- Watertight housing between a servo motor's frame and its 400 V power connector; four leads are joined inside.
- Datum: the box's own underside and centre; x runs toward the motor's rear.
- Frame below: flat deck 42 wide, M3 threads on a 26.97 square, two 3 mm holes, 3 deep, at x = -8, 18.4 either side. A 1 mm gasket is to be squeezed to 0.8.
- Connector above: base 35 square on a like gasket, its underside 22.7 above the datum; same screw square; body 25.4 across, with solder cups reaching 9 below the base.
- Three 2 mm leads enter at x = 14.4, spaced 4. An earth screw stands at x = 5, 9 off centre. The leads need slack to lift the connector 25.
- Connector, box and frame must conduct to earth.
- Over 100 °C; 6,000 a year.

Gaskets alone would insulate the box from earth and let the screws crush them. I put a 0.8 mm stop round each screw, above and below. The eight stops set both gaskets' squeeze and clamp connector, box and frame metal to metal; paint is masked there.

The body is an A380 die casting, 40 square on a 41.5 foot and 21.9 high. Its room is 34 across with the corners cut off, so 2.9 mm of metal stays between the room and each screw hole. The room is open below, where the core draws out, and is 18.9 high. The connector's solder cups reach down into it and leave 14.5 between them and the frame for the curled leads.

A 3 mm roof has a 25.6 mm hole for the connector's body. Long screws pass through 3.4 mm holes into the frame, so one set holds both parts. Two 2.8 mm pegs keep the box in place until then.

CAD program (CadQuery, mm):

```python
"""Power box."""

import cadquery as cq

DRAFT, CORE_DRAFT, SHALLOW_DRAFT = 1.5, 3, 5  # die casting: on the outer walls, on the foot, on stops and pegs
CLEARANCE = {2.5: 2.9, 3: 3.4, 4: 4.5}
DECK_TOP = 51
GASKET_GAP = 0.8
POWER = dict(top=96, holes=26.97, rear=25.4)
SHELL_H = 19
SHELL_BASE_T = 2.5
SHELL_PLAY = 0.2
BOX_W, BOX_R, BOX_FOOT_W, BOX_FOOT_H = 40, 4, 41.5, 2.5
BOX_FOOT = DECK_TOP + GASKET_GAP
BOX_H = POWER["top"] - SHELL_H - SHELL_BASE_T - GASKET_GAP - BOX_FOOT
BOX_ROOM, BOX_ROOM_DIAGONAL, BOX_LID_T, BOX_STOP_D = 34, 29, 3, 5.4
BOX_PEG_D = 2.8
BOX_PEG_L = 3
BOX_PEGS = ((-8, -18.4), (-8, 18.4))


def facing_front(z):
    """A face at z that looks down, toward the motor's frame."""
    return cq.Plane(origin=(0, 0, z), xDir=(1, 0, 0), normal=(0, 0, -1))


def from_front(points):
    return [(x, -y) for x, y in points]


def rounded_square(side):
    return cq.Sketch().rect(side, side).vertices().fillet(BOX_R)


def box_room(diagonal):
    return (
        cq.Sketch()
        .rect(BOX_ROOM, BOX_ROOM)
        .rect(diagonal, diagonal, angle=45, mode="i")
        .vertices()
        .fillet(3)
    )


def power_box_casting():
    casting = (
        cq.Workplane("XY")
        .placeSketch(rounded_square(BOX_W))
        .extrude(BOX_H, taper=DRAFT)
        .faces(">Z")
        .edges()
        .fillet(1.5)
    )
    foot = cq.Workplane("XY").placeSketch(rounded_square(BOX_FOOT_W)).extrude(BOX_FOOT_H, taper=CORE_DRAFT)
    room = (
        cq.Workplane("XY")
        .placeSketch(box_room(BOX_ROOM_DIAGONAL))
        .extrude(BOX_H - BOX_LID_T, taper=2.3)
        .faces(">Z")
        .edges()
        .fillet(0.8)
    )
    casting = casting.union(foot).cut(room)
    # stops under and over it set both gaskets' squeeze: the screws clamp shell, box and frame metal to metal, which earths them
    for face in (facing_front(0), cq.Plane.XY(origin=(0, 0, BOX_H))):
        stops = (
            cq.Workplane(face)
            .rarray(POWER["holes"], POWER["holes"], 2, 2)
            .circle(BOX_STOP_D / 2)
            .extrude(GASKET_GAP, taper=SHALLOW_DRAFT)
        )
        casting = casting.union(stops)
    pegs = (
        cq.Workplane(facing_front(0))
        .pushPoints(from_front(BOX_PEGS))
        .circle(BOX_PEG_D / 2)
        .extrude(BOX_PEG_L, taper=SHALLOW_DRAFT)
    )
    return casting.union(pegs)


result = (
    power_box_casting()
    .faces(">Z")
    .workplane(origin=(0, 0, 0))
    .hole(POWER["rear"] + SHELL_PLAY)
    .rarray(POWER["holes"], POWER["holes"], 2, 2)
    .hole(CLEARANCE[3])
)
```
